- Job: close the grid socket of an outdoor inverter from the factory until the installer plugs in. It then comes out by hand, without tools.
- Datum: the outer face of the bottom wall, on the socket's axis; depths run inward.
- Wall: 2 mm thick, with a 40.3 mm hole.
- Socket behind it: an M40 x 1.5 internal thread from 3.2 to 12.2 mm deep. The thread must not be damaged.
- Stud heads on the wall leave a clear circle of 52 mm.
- It must stay in through transport and weeks on a wall in rain, at -20 to 50 °C.
- One per inverter, 100,000 a year.

A push-in plug of EPDM suits this: it stands weather, seals by its own squeeze and can't hurt a plastic thread.

In the thread the skirt is 39.4 mm across. The thread's crests lie at its minor diameter, 38.4 mm, so they squeeze the skirt by 1 mm, 0.5 mm a side. The roots behind them stay open as a spiral, so it is the wall's smooth hole that keeps the rain out. There the skirt is 41 mm across, 0.7 mm over the hole: from 20 down to -20 °C the rubber shrinks about 0.2 mm more than the hole does, and a moulding of this size may come out 0.3 mm small, which still leaves 0.2 mm of squeeze. The skirt reaches 8.5 mm in. The first 3.2 mm pass the wall and the gap behind it, which leaves 5.3 mm inside the socket. The last 1.5 mm taper by 0.8 mm a side, to 37.8 mm across, so that the tip enters between the crests freely.

Between hole and thread, from 2 to 3.2 mm in, the skirt tapers from 41 to 39.4 mm across, so that it finds the hole. A straight skirt 40.5 mm across would fail at both places. With the same taper at its end, its tip would be 38.9 mm across, 0.5 mm wider than the crests, and would land on the socket's face. And it would be only 0.2 mm over the wall's hole, too little to keep the rain out surely.

The skirt is a 2 mm wall in the thread and not a solid disc, so it can yield inward as it goes in. A 2 mm web closes it. The web reaches 1.2 mm into the wall's hole, so the cap is solid there, but the hole squeezes it by less than 2% of its width, which the rubber allows. Over the hole's last 0.8 mm the skirt is a 2.8 mm wall.

A lip 44.5 mm across and 0.8 mm thick stops the cap on the wall, about 2 mm beyond the hole's edge all round, and gives a fingernail something to lift. The cap is moulded in a shut mould parted under that lip, which keeps flash off the skirt.

CAD program (build123d, mm):

```python
"""AC cap. Seals the well until the installer plugs in."""

from build123d import *

AC_THREAD = 40
AC_THREAD_L = 9
CAP_LIP = 0.8
HOLE_END, THREAD_START = 2, 3.2  # depths from the wall's outer face


def half_section(*points):
    """The section of a round piece, as (radius, z)."""
    with BuildSketch(Plane.XZ) as section:
        with BuildLine():
            Polyline(*points, close=True)
        make_face()
    return section.sketch


# The skirt's radii: it seals in the wall's smooth hole, and grips in the thread
seal, grip = AC_THREAD / 2 + 0.5, AC_THREAD / 2 - 0.3
with BuildPart() as cap:
    revolve(half_section((0, -CAP_LIP), (seal + 1.75, -CAP_LIP), (seal + 1.75, 0), (seal, 0), (seal, HOLE_END), (grip, THREAD_START),
                         (grip, AC_THREAD_L - 2), (grip - 0.8, AC_THREAD_L - 0.5),
                         (grip - 2, AC_THREAD_L - 0.5), (grip - 2, 2 - CAP_LIP), (0, 2 - CAP_LIP)), Axis.Z)

result = cap.part
```
